Subject: fixed part of a drone's outrunner motor. z = 0 is the arm's top face, on the motor's axis.

Below: four M3 screws on a 19 mm circle come up through the arm and reach at most 3 mm above it. Inside: two 6 × 12 × 4 ball bearings, at z = 2 to 6 and z = 9 to 13; the shaft's washer, 7 mm across, and its screw turn below the lower one. Outside: the wound stator, bore 14 mm, sits from z = 6 to 13, and its windings hang down to z = 4.1. The turning bell comes down to z = 4 outside radius 14.2.

Propeller thrust, 23.5 N, pulls the lower bearing upward, and the stator's torque is 0.3 N m. Three 2.2 mm leads leave side by side along the arm, midway between two screws, and the windings want air. We need 4,000 a year, as light as possible.

Bearings and stator must share one axis, so the part is a flange with a tube, turned from 7075-T6. The tube is 14 mm outside, less a glue gap, and bored 12.02 mm for the bearings, which leaves a wall of just under 1 mm. The strong alloy suits that and the short M3 threads.

Between the bearings a land of 10.6 mm bore remains. The lower bearing's outer ring bears on it and takes the 23.5 N. Outside, a 15.4 mm shoulder at z = 6 sets the stator's height.

The flange is 27 mm across and 3.5 mm thick. That gives the M3 screws up to 3 mm of thread, keeps them off the windings, and stays 0.6 mm below the copper. Four scallops of 5.5 mm radius are milled between the screw lugs; one passes the leads, all pass air, and they save weight. The part is anodised.

The part in build123d (millimetres):

```python
"""Motor base."""

import math
from build123d import *

UP = (Align.CENTER, Align.CENTER, Align.MIN)
CORNERS = {"front left": (1, -1), "rear left": (1, 1), "rear right": (-1, 1), "front right": (-1, -1)}
MOTOR_PCD = 19
BASE_D, BASE_T, BASE_SCALLOP_R, BASE_SCALLOP_AT = 27, 3.5, 5.5, 14
TUBE_D, TUBE_H, TUBE_SHOULDER_D, TUBE_LAND_D = 14, 13, 15.4, 10.6
BEARING_D = 12
BEARING_W = 4
LOWER_BEARING_Z = 2
STATOR_Z = 6
GLUE_GAP = 0.02
BEARING_SEAT_D = BEARING_D + GLUE_GAP
LEAD_IN = 0.3


def bend(before, corner, after, radius):
    """Start, middle and end of the arc that rounds a corner."""
    back, on = (before - corner).normalized(), (after - corner).normalized()
    half = math.radians(back.get_angle(on)) / 2
    reach = radius / math.tan(half)
    return corner + back * reach, corner + (back + on).normalized() * (radius / math.sin(half) - radius), corner + on * reach


def outline(corners):
    """A face through corners (x, y) or (x, y, radius)."""
    points = [Vector(c[0], c[1]) for c in corners]
    arcs = [bend(points[k - 1], p, points[(k + 1) % len(points)], c[2]) if c[2:] and c[2] else (p,) for k, (p, c) in enumerate(zip(points, corners))]
    edges = []
    for before, arc in zip(arcs[-1:] + arcs, arcs):
        edges.append(Edge.make_line(before[-1], arc[0]))
        if len(arc) == 3:
            edges.append(Edge.make_three_point_arc(*arc))
    face = Face(Wire(edges))
    return face if face.normal_at().Z > 0 else -face


def four(x, y):
    return [(i * x, j * y) for i, j in CORNERS.values()]


def turned(profile):
    """A half section (r, z), ready to revolve about z."""
    return Plane.XZ * outline(profile)


MOTOR_SCREWS = four(MOTOR_PCD / 2 / math.sqrt(2), MOTOR_PCD / 2 / math.sqrt(2))


def base_outside():
    r = TUBE_D / 2 - GLUE_GAP
    return [(BASE_D / 2 - LEAD_IN, 0), (BASE_D / 2, LEAD_IN), (BASE_D / 2, BASE_T), (TUBE_SHOULDER_D / 2, BASE_T), (TUBE_SHOULDER_D / 2, STATOR_Z),
            (r, STATOR_Z), (r, TUBE_H - LEAD_IN), (r - LEAD_IN, TUBE_H)]


seat, land, upper, lower = BEARING_SEAT_D / 2, TUBE_LAND_D / 2, TUBE_H - BEARING_W, LOWER_BEARING_Z + BEARING_W
bore = [(seat + LEAD_IN, TUBE_H), (seat, TUBE_H - LEAD_IN), (seat, upper), (land, upper), (land, lower), (seat, lower), (seat, LEAD_IN), (seat + LEAD_IN, 0)]
with BuildPart() as base:
    revolve(turned(base_outside() + bore), Axis.Z)
    with PolarLocations(BASE_SCALLOP_AT, 4):  # air and the leads pass between the four lugs
        Cylinder(BASE_SCALLOP_R, BASE_T, align=UP, mode=Mode.SUBTRACT)
    with Locations(*MOTOR_SCREWS):
        Hole(1.5)

result = base.part
```
